The bumper ring of an indoor robot stands on rubber mounts. This part carries one mount and lets the ring be taken off downward, mount included.

- The mount is 25 mm across and 40 mm high, with an M6 thread 8 mm deep in its lower end. That end is level with the underside of the 5 mm base plate.
- The mount stands in a notch of that plate, 32 mm wide and open to the rim. The rim, of 266 mm radius, is 18 mm outward of the mount's centre, and nothing may stand beyond it.
- The plate has M5 threads 27 mm to either side of the mount's centre, across the notch.
- In a full bumper stop the mount is pushed sideways with 63 N at its top.
- All fixings must be reachable from below, with the robot on a service stand. In use the floor is 40 mm below the plate.
- 160 a year.

The part has to bridge a 32 mm notch from below and drop away with the ring. A flat plate does that, so I laser-cut it from 3 mm 5052 sheet and tumble it, because hands reach it from below.

It measures 28 × 72 mm with 6 mm corners. The width backs the whole 25 mm mount and stays at least 2 mm inside the base plate's curved rim. The length leaves 9 mm from each M5 hole to the end. A 6.6 mm hole in the middle takes the mount's screw, and two 5.5 mm holes take the plate's.

A mount held at both ends passes on about 63 × 40 / 2 = 1,260 Nmm. For a push along the tab, half of that goes to each side. At the middle hole the section is 21.4 × 3 mm, so the stress is 630 / 32 = 20 MPa, and 3 mm is ample.

The part in CadQuery (millimetres):

```python
"""Ring tab. Carries a rubber mount across its notch, under the base plate: with the four tabs unscrewed, the ring comes off downward."""

import cadquery as cq

CLEAR = {2.5: 2.9, 3: 3.4, 4: 4.5, 5: 5.5, 6: 6.6}  # clearance holes
PANEL_T = 3
RING_TAB, TAB_SCREWS = (28, 72), (-27, 27)


def flat(width, height, thickness, holes, corner=4):
    plate = (
        cq.Workplane("XY")
        .rect(width, height)
        .extrude(thickness)
        .edges("|Z")
        .fillet(corner)
    )
    for d, spots in holes:
        plate = plate.cut(cq.Workplane("XY").pushPoints(spots).circle(d / 2).extrude(thickness))
    return plate


result = flat(*RING_TAB, PANEL_T, [(CLEAR[6], [(0, 0)]), (CLEAR[5], [(0, y) for y in TAB_SCREWS])], 6)
```
